- Job: with an end cover, closes the rear of a motor tube and guides two brushes onto a 6.2 mm commutator.
- Datum: its front face, distances rearward; 0° is the tube's notch, angles counter-clockwise seen from the rear.
- Tube: 21.9 mm outside, seat 20.4 mm, rim at 3 mm; notch 2 mm wide, 1.7 deep. Two 3 mm lugs at −20° and 160° are bent in over the part.
- Brushes: 2 × 2.8 mm, at ±90°, from 1.2 to 4 mm; 6.9 mm from axis to back when new, 1.2 mm of wear.
- Each is pushed by a torsion spring of 2.2 mm inside diameter, with one leg resting.
- Terminals: 2.8 × 0.4 mm, 18.2 mm apart, with ears 4.4 × 1.2 mm flush with the rear at 6 mm.
- End cover: glued on the rear at 6 mm, with a lip 1 mm into the chamber. It traps the ears, and its pads close the brush guides at 4.1 mm and keep the terminals in their grooves.
- Two 2.2 mm thread-forming screws enter from the rear on a 12.7 mm circle, at −20° and 160°.
- Case about 94 °C; sparks inside.
- 3,000 yearly.

Guides, posts and bosses all stand on one floor and face the rear, so a single mould core can form them. I mould the holder in flame-retardant PBT with 30% glass, which insulates and stays stiff on a hot motor.

A 20.3 mm spigot enters the tube for 3 mm. Its nose is rounded 1 mm, leaving 2 mm to bond. A 1.8 mm key in the notch sets the brushes' angle, and pockets take the two lugs.

Each brush slides between rails 2.2 mm apart. The rails end 5.9 mm from the axis, because a worn brush's back comes down to 5.7 mm and the spring's leg must still follow it. The spring sits on a 1.8 mm post, with a peg to stop its resting leg.

The terminals stand in grooves of the chamber's wall, with seats for their ears. Bosses of 4.4 mm with 1.85 mm pilots take the screws and blend into the wall with 0.8 mm radii. The chamber's walls and the posts have 0.6° of draft.

The part in CadQuery (millimetres):

```python
"""Brush holder."""

import math
import cadquery as cq

EDGE = 0.2  # broken edge
SLIP = 0.04  # play of machined spigots and bonded seats
LOOSE = 0.2  # play of moulded fits
TUBE_D = 21.9
TUBE_SEAT_D = 20.4
KEY_W, KEY_LEN = 2, 1.5  # clocks the brush holder to the magnet
LUG_W, LUG_LEN, LUG_IN = 3, 1.2, 0.4  # two lugs of the tube's rim are staked into the brush holder
HOLDER_SPIGOT, HOLDER_LEN, HOLDER_FLOOR, HOLDER_BORE, HOLDER_HOLE = 3, 6, 1.1, 17.8, 7
HOLDER_FLOOR_R, HOLDER_BOSS_R, HOLDER_NOSE_R = 0.6, 0.8, 1  # round the chamber's floor, from the bosses to the wall, and outside on the spigot
DRAFT = 0.6
BRUSH_W = 2
BRUSH_BACK = 6.9
BRUSH_PLAY = LOOSE / 2
BRUSH_WEAR = 1.2
RAIL_T, RAIL_H, RAIL_FROM, RAIL_TO = 1, 3, 3.6, BRUSH_BACK - BRUSH_WEAR + 0.2  # the spring's leg clears the rails behind a worn brush
SPRING_WIRE = 0.3
SPRING_R = 1.25
POST_X, POST_D, POST_H = 4.3, 1.8, 4.6
POST_Y = BRUSH_BACK + SPRING_WIRE / 2 - SPRING_R
PEG_D, PEG_H, PEG_BELOW_POST = 1.2, 2, 3.1
BOSS_D, BOSS_PILOT, BOSS_CIRCLE, BOSS_CLOCK = 4.4, 1.85, 12.7, -20
TAB_W = 2.8
TAB_T = 0.4
TAB_SPAN = 18.2
EAR_W = 4.4
EAR_LEN = 1.2
TAB_PLAY = LOOSE / 2

TAB_OUTER = (TAB_SPAN + TAB_T) / 2
PEG_AT = (POST_X + SPRING_R - (SPRING_WIRE + PEG_D) / 2, POST_Y - PEG_BELOW_POST)


def at_height(z):
    return cq.Workplane("XY", origin=(0, 0, z))


def draft_over(height):
    """How far a drafted wall leans out over a height."""
    return height * math.tan(math.radians(DRAFT))


def drafted_pocket(plane, length, width, height):
    """A rectangular pocket that widens upwards."""
    grown = 2 * draft_over(height)
    return plane.rect(length, width).workplane(offset=height).rect(length + grown, width + grown).loft()


def chamber_outline(grown=0.0):
    """The brush holder's chamber, with the bosses blended into its wall."""
    boss_x = (BOSS_CIRCLE + BOSS_D) / 2
    return (
        cq.Sketch()
        .circle(HOLDER_BORE / 2 + grown)
        .push([(boss_x, 0), (-boss_x, 0)])
        .slot(BOSS_D, BOSS_D - 2 * grown, mode="s")
        .reset()
        .vertices(">X or <X")
        .fillet(HOLDER_BOSS_R + grown)
        .reset()
    )


def lug_pockets():
    """Behind each boss, open to the rear: the tube's lugs bear on their floors."""
    z = HOLDER_SPIGOT - LUG_LEN
    start = TUBE_SEAT_D / 2 - LUG_IN - EDGE
    pocket = drafted_pocket(at_height(z).center(start + LUG_W / 2, 0), LUG_W, LUG_W + LOOSE, HOLDER_LEN)
    inside = at_height(z).circle(TUBE_SEAT_D / 2 - LUG_IN).extrude(HOLDER_LEN, taper=DRAFT)
    return (
        pocket.union(pocket.rotate((0, 0, 0), (0, 0, 1), 180))
        .rotate((0, 0, 0), (0, 0, 1), BOSS_CLOCK)
        .cut(inside)
    )


spigot, depth = TUBE_SEAT_D - LOOSE / 2, HOLDER_LEN - HOLDER_FLOOR

holder = (
    cq.Workplane("XZ")
    .polyline([
        (HOLDER_HOLE / 2, 0),
        (spigot / 2, 0),
        (spigot / 2, HOLDER_SPIGOT),
        (TUBE_D / 2, HOLDER_SPIGOT),
        (TUBE_D / 2, HOLDER_LEN),
        (HOLDER_HOLE / 2, HOLDER_LEN),
    ])
    .close()
    .revolve(360, (0, 0, 0), (0, 1, 0))
    .faces("<Z")
    .edges(cq.selectors.RadiusNthSelector(-1))
    .fillet(HOLDER_NOSE_R)
)

# key
key = (
    at_height(HOLDER_SPIGOT - KEY_LEN)
    .circle(TUBE_D / 2)
    .circle(HOLDER_BORE / 2)
    .extrude(KEY_LEN)
    .intersect(cq.Workplane("XY").box(TUBE_D / 2, KEY_W - LOOSE, HOLDER_LEN, centered=(False, True, False)))
)
holder = holder.union(key)

chamber = (
    at_height(HOLDER_FLOOR)
    .placeSketch(
        chamber_outline(),
        chamber_outline(draft_over(depth)).moved(cq.Location(cq.Vector(0, 0, depth))),
    )
    .loft()
    .faces("<Z")
    .edges()
    .fillet(HOLDER_FLOOR_R)
    .rotate((0, 0, 0), (0, 0, 1), BOSS_CLOCK)
)
holder = holder.cut(chamber)

# a groove for each tab
holder = holder.cut(
    drafted_pocket(at_height(HOLDER_FLOOR), TAB_W + 2 * TAB_PLAY, 2 * TAB_OUTER + TAB_PLAY, depth)
)

# seats of the tabs' ears
holder = holder.cut(
    at_height(HOLDER_LEN)
    .rect(EAR_W + 2 * TAB_PLAY, 2 * (TAB_OUTER + TAB_PLAY) + SLIP)
    .extrude(-EAR_LEN - TAB_PLAY)
)
holder = holder.cut(lug_pockets())

# brush guides
holder = holder.union(
    at_height(HOLDER_FLOOR)
    .rarray(BRUSH_W + 2 * BRUSH_PLAY + RAIL_T, RAIL_FROM + RAIL_TO, 2, 2)
    .rect(RAIL_T, RAIL_TO - RAIL_FROM)
    .extrude(RAIL_H)
)

for hand in (1, -1):
    # spring post
    holder = holder.union(
        at_height(HOLDER_FLOOR)
        .center(hand * POST_X, hand * POST_Y)
        .circle(POST_D / 2)
        .extrude(POST_H, taper=DRAFT)
    )
    # stop for the spring's resting leg
    holder = holder.union(
        at_height(HOLDER_FLOOR)
        .center(hand * PEG_AT[0], hand * PEG_AT[1])
        .circle(PEG_D / 2)
        .extrude(PEG_H)
    )

holder = (
    holder.copyWorkplane(at_height(HOLDER_LEN))
    .polarArray(BOSS_CIRCLE / 2, BOSS_CLOCK, 360, 2)
    .hole(BOSS_PILOT)
)

result = holder
```
